A stepper motor turns armatures in a roundness tester through an elastic flat belt. Design the pulley on its shaft.

All distances run from the motor's mounting face. The shaft is 6.35 mm in diameter and 21 mm long, and its last 15 mm have a flat, 5.85 mm across to the opposite side. A 38.1 mm pilot stands 1.6 mm high round it. The motor sits on a plate 6 mm thick with a 38.2 mm hole, and the belt runs beyond that plate, with its middle 22 mm from the face. An arm wall stands 43 mm away.

The belt is 18 mm wide, 1.2 mm thick and made of polyurethane without cords. It pulls with up to 31 N in each strand and must find its own middle. At 53 rpm of the motor, a 54 mm steel stack pressed on the belt's back should turn at 30 rpm.

Some copper dust gets in. We make 60 machines a year.

Speed sets the diameter. Taken at the belt's middle, 55.2 mm × 30 / 53 gives 31.2 mm, so the pulley itself measures 30 mm.

- **Track:** the middle is crowned by 0.3 mm in radius, because a flat belt climbs to the largest diameter and stays there. Rims 34 mm across only catch a belt that has strayed: 1.5 mm of free track on each side keeps them from rubbing its edges.
- **Hub:** the belt's middle lies 1 mm beyond the shaft's end, so the shaft fills less than half of the wheel. An 18 mm hub reaches back 7.5 mm toward the motor, into the plate's hole, and stops 1.4 mm short of the pilot. The H7 bore then grips 18 mm of shaft.
- **Drive:** one M4 set screw in the hub presses on the shaft's flat. It sits between rim and plate, where a key can reach it, and a 6 mm screw stays below the hub's surface.

Except for the screw's cross hole, it is turned from 6061 bar, then black anodised.

CAD program (CadQuery, mm):

```python
"""Drive pulley. Origin on its axis, in the wheel's far face, 33.5 mm from the motor's mounting face; z points back toward the motor."""

import cadquery as cq

LEAD_IN = 0.5
MOTOR_SHAFT_D = 6.35
BELT_W = 18
CROWN_H, TRACK_LAND = 0.3, 1.5  # ISO 22: the crown centres the belt, clear of the rims
TRACK_W, TRACK_RIM, TRACK_RIM_H = BELT_W + 2 * TRACK_LAND, 1, 2
WHEEL_W = TRACK_W + 2 * TRACK_RIM
PULLEY_D, PULLEY_HUB_D, PULLEY_HUB_L, PULLEY_SCREW_Z = 30, 18, 7.5, WHEEL_W + 2.5


def wheel(d):
    """A wheel whose track, between two rims, is crowned to that diameter."""
    land, rim = d / 2 - CROWN_H, d / 2 + TRACK_RIM_H
    return (
        cq.Workplane("XZ")
        .moveTo(0, 0)
        .lineTo(rim, 0)
        .lineTo(rim, TRACK_RIM)
        .lineTo(land, TRACK_RIM)
        .lineTo(land, TRACK_RIM + TRACK_LAND)
        .threePointArc((d / 2, WHEEL_W / 2), (land, WHEEL_W - TRACK_RIM - TRACK_LAND))
        .lineTo(land, WHEEL_W - TRACK_RIM)
        .lineTo(rim, WHEEL_W - TRACK_RIM)
        .lineTo(rim, WHEEL_W)
        .lineTo(0, WHEEL_W)
        .close()
        .revolve(360, (0, 0), (0, 1))
    )


hub = cq.Workplane("XY").circle(PULLEY_HUB_D / 2).extrude(WHEEL_W + PULLEY_HUB_L)
screw_hole = cq.Workplane("XZ", origin=(0, 0, PULLEY_SCREW_Z)).circle(4 / 2).extrude(-PULLEY_HUB_D / 2)

pulley = (
    wheel(PULLEY_D)
    .union(hub)
    .faces(">Z")
    .workplane(origin=(0, 0, 0))
    .hole(MOTOR_SHAFT_D)  # H7
    .faces(">Z")
    .edges(cq.selectors.RadiusNthSelector(0))
    .chamfer(LEAD_IN)
    .cut(screw_hole)
)

result = pulley
```
